This is the back wall of a gripper head and carries its drives. Origin on the swivel axis, x right, z up, seen from the front. Five a year; keep it light.

Edges meet the top plate at z 69, the floor at z -82 and the end plates at x ±340.

Front face:
- cylinder feet, M8: x -106 and -301 at z 58.25 and 1.75; x 106 and 301 at z -13.75 and -70.25
- rack guides, M5: x 14 and 28 at z 49; x -14 and -28 at z -49
- a 24 mm axle at the origin.

Back face:
- bearing, on an 8 mm ring 320 mm across: eight M8 screws passing through on a 120 mm circle, the first on the x axis
- two 6 mm dowels at x ±82, which place the ring
- a post at 284, 24 with a 16 mm pilot, 4 mm long, and four M8 on a 46 mm circle, at 45° to the x axis.

Each jaw cylinder pulls outward with 1,870 N, or 2,490 N should the regulator fail, 50 mm in front. The post takes 2,490 N from its cylinder, and 5,300 N when someone leans on the left handle with that cylinder at its stop (200 N m on a 38 mm lever), 54 mm behind. Your edges take M5 screws from the top plate (x ±50, ±90, ±245 and ±310) and the end plates (z 49, -11 and -71), M4 from the floor (x ±140 and ±240) and M6 from a back stop (x ±17 and ±51), and two 6 mm dowels at x ±170 that place the top plate.

The edges decide the thickness. They must hold M6 threads for a back stop as well as M5 and M4, and 12 mm leaves 3 mm of metal on each side of an M6. I take 6061-T6 for its weight: a laser-cut blank, milled and bored from the back.

The post bends the plate most, with 5,300 N × 60 mm = 318 N m. Across a pocket, 41 mm of full thickness and 110 mm of 4 mm floor remain, about 1,300 mm³, so the stress there would be about 245 MPa if the plate took it all alone, and 6061-T6 yields at about 240 MPa. The top and end plates take a share, but I have not worked out how much, so the plate has no pocket beside the post: the full 151 × 12 mm has 3,600 mm³ and sees 88 MPa, for 0.3 kg more. Each jaw cylinder bends the plate with at most 2,490 N × 56 mm = 139 N m. That adds up to 39 MPa on the right, and makes 107 MPa across a pocket on the left, so the left side can have one.

This pocket, 122 × 110 and 8 mm deep, lies between the left cylinder's feet, where nothing is screwed on. It takes out 0.3 kg. The post's pilot bore is 5 mm deep for a 4 mm pilot, so that its flange seats. Dowel holes are 0.03 mm tight, as the dowels stay in this plate. Edge threads run 13 mm deep.

The model, in CadQuery:

```python
"""Rear plate.

The origin is on the back face, 84 mm above the swivel axis. Seen from the front, x points right and y up; z points to the front.
"""

from math import cos, radians, sin
import cadquery as cq

SIDES = (-1, 1)
LEAD_IN = 0.5
PITCH = {3: 0.5, 4: 0.7, 5: 0.8, 6: 1.0, 8: 1.25, 10: 1.5, 12: 1.75}
CLEAR = {4: 4.5, 5: 5.5, 6: 6.6, 8: 9, 10: 11}
DOWEL = 6
PRESS = 0.03
LENGTH, HEIGHT = 700, 168
DEPTH = 252
SHEET = 2
TOP_T, REAR_T, END_T = 15, 12, 8
END_X = LENGTH / 2 - SHEET  # outer face of an end plate
INNER_X, REAR_Y, FLOOR_Z = END_X - END_T, DEPTH - REAR_T, SHEET - HEIGHT
TOP_SCREW_X = [s * x for s in SIDES for x in (50, 90, 245, 310)]
TOP_DOWEL_X = [-170, 170]
REAR_END_Z = [-35, -95, -155]
FLOOR_REAR_X = [-240, -140, 140, 240]
POCKET_R = 12
REAR_POCKETS, REAR_POCKET, REAR_POCKET_DEPTH = [(-185, -91)], (122, 110), 8  # none on the right, where the post bends the plate
BACKSTOP_SCREW_X = [-51, -17, 17, 51]
AXIS_Z = -HEIGHT / 2
RING_DOWEL_X = [-82, 82]
OUTER_PCD = 120
POST_X = 284
POST_Z = -60
POST_PCD = 46
POST_PILOT = 16
POST_PILOT_L = 4
STROKE, SHUT = 100, 14  # SHUT: the travel left when the pads lie on the shank
CYL_L = 149
CYL_HOLES = 56.5
ROD_OUT = 8
CYL_Z = {-1: -54, 1: -126}
FOOT_HOLE = 23
LUG_X = 16
LUG_T = 15
COUPLING_T = 4
ROD_X = LUG_X + LUG_T + COUPLING_T
CYL_X = ROD_X - SHUT + STROKE + ROD_OUT
MODULE = 2
TEETH = 24
GEAR_Y = 210
PITCH_R = MODULE * TEETH / 2
RACK_H = 20
RACK_BACK = PITCH_R - MODULE + RACK_H
AXLE_SEAT = 24
GUIDE_X, GUIDE_SIZE, GUIDE_SCREW_X, GUIDE_PLAY = 21, (26, 14, REAR_Y - GEAR_Y), [-7, 7], 0.05
GUIDE_OFF = RACK_BACK + GUIDE_PLAY + GUIDE_SIZE[1] / 2


def on_circle(radius, angles, z=0):
    return [(radius * cos(radians(a)), z + radius * sin(radians(a))) for a in angles]


OUTER_BOLTS = on_circle(OUTER_PCD / 2, range(0, 360, 45), AXIS_Z)
POST_BOLTS = on_circle(POST_PCD / 2, range(45, 360, 90))
FOOT_BOLTS = [(s * x, CYL_Z[s] + k * CYL_HOLES / 2) for s in SIDES for x in (CYL_X - FOOT_HOLE, CYL_X + CYL_L + FOOT_HOLE) for k in SIDES]
GUIDE_BOLTS = [(s * GUIDE_X + x, AXIS_Z + s * GUIDE_OFF) for s in SIDES for x in GUIDE_SCREW_X]


def tap(body, face, points, d, depth):
    """Blind threads, with their core holes three pitches deeper."""
    return (
        body.copyWorkplane(face)
        .pushPoints(points).hole(d, depth)
        .pushPoints(points).hole(d - PITCH[d], depth + 3 * PITCH[d])
    )


EDGE_THREAD, DOWEL_DEPTH = 13, 12
REAR_THREADS = {8: FOOT_BOLTS + [(POST_X + x, POST_Z + z) for x, z in POST_BOLTS], 5: GUIDE_BOLTS}

# Workplanes on the plate's faces, with their normals pointing outwards
front = cq.Workplane("XY", origin=(0, 0, REAR_T))
back = cq.Workplane("YX")  # local points are (y, x)
top = cq.Workplane("ZX", origin=(0, -TOP_T, REAR_T / 2))  # local points are (z, x)
bottom = cq.Workplane("XZ", origin=(0, FLOOR_Z, REAR_T / 2))
right = cq.Workplane("YZ", origin=(INNER_X, 0, REAR_T / 2))
left = cq.Workplane("ZY", origin=(-INNER_X, 0, REAR_T / 2))  # local points are (z, y)

plate = (
    cq.Workplane("XY")
    .center(0, (FLOOR_Z - TOP_T) / 2)
    .rect(2 * INNER_X, -TOP_T - FLOOR_Z)
    .extrude(REAR_T)
    .copyWorkplane(front)
    .pushPoints(OUTER_BOLTS).hole(CLEAR[8])
)
for d, points in REAR_THREADS.items():
    plate = plate.pushPoints(points).hole(d)

pockets = (
    cq.Workplane("XY")
    .pushPoints(REAR_POCKETS)
    .rect(*REAR_POCKET)
    .extrude(REAR_POCKET_DEPTH)
    .edges("|Z").fillet(POCKET_R)
)
plate = plate.cut(pockets)

# Pilot, axle and ring dowel seats, each with a 90 degree lead-in
plate = (
    plate.copyWorkplane(back)
    .pushPoints([(POST_Z, POST_X)]).hole(POST_PILOT, POST_PILOT_L + 1)
    .edges(cq.selectors.NearestToPointSelector((POST_X, POST_Z, 0))).chamfer(LEAD_IN)
)
plate = (
    plate.copyWorkplane(front)
    .pushPoints([(0, AXIS_Z)])
    .cskHole(AXLE_SEAT, AXLE_SEAT + 2 * LEAD_IN, 90)
)
plate = (
    plate.copyWorkplane(back)
    .pushPoints([(AXIS_Z, x) for x in RING_DOWEL_X])
    .cskHole(DOWEL - PRESS, DOWEL - PRESS + 2 * LEAD_IN, 90)
)

# Dowel holes and threads in the edges
plate = (
    plate.copyWorkplane(top)
    .pushPoints([(0, x) for x in TOP_DOWEL_X])
    .hole(DOWEL - PRESS, DOWEL_DEPTH)
)
plate = tap(plate, top, [(0, x) for x in TOP_SCREW_X], 5, EDGE_THREAD)
plate = tap(plate, right, [(z, 0) for z in REAR_END_Z], 5, EDGE_THREAD)
plate = tap(plate, left, [(0, z) for z in REAR_END_Z], 5, EDGE_THREAD)
plate = tap(plate, bottom, [(x, 0) for x in FLOOR_REAR_X], 4, EDGE_THREAD)
plate = tap(plate, bottom, [(x, 0) for x in BACKSTOP_SCREW_X], 6, EDGE_THREAD)

result = plate
```
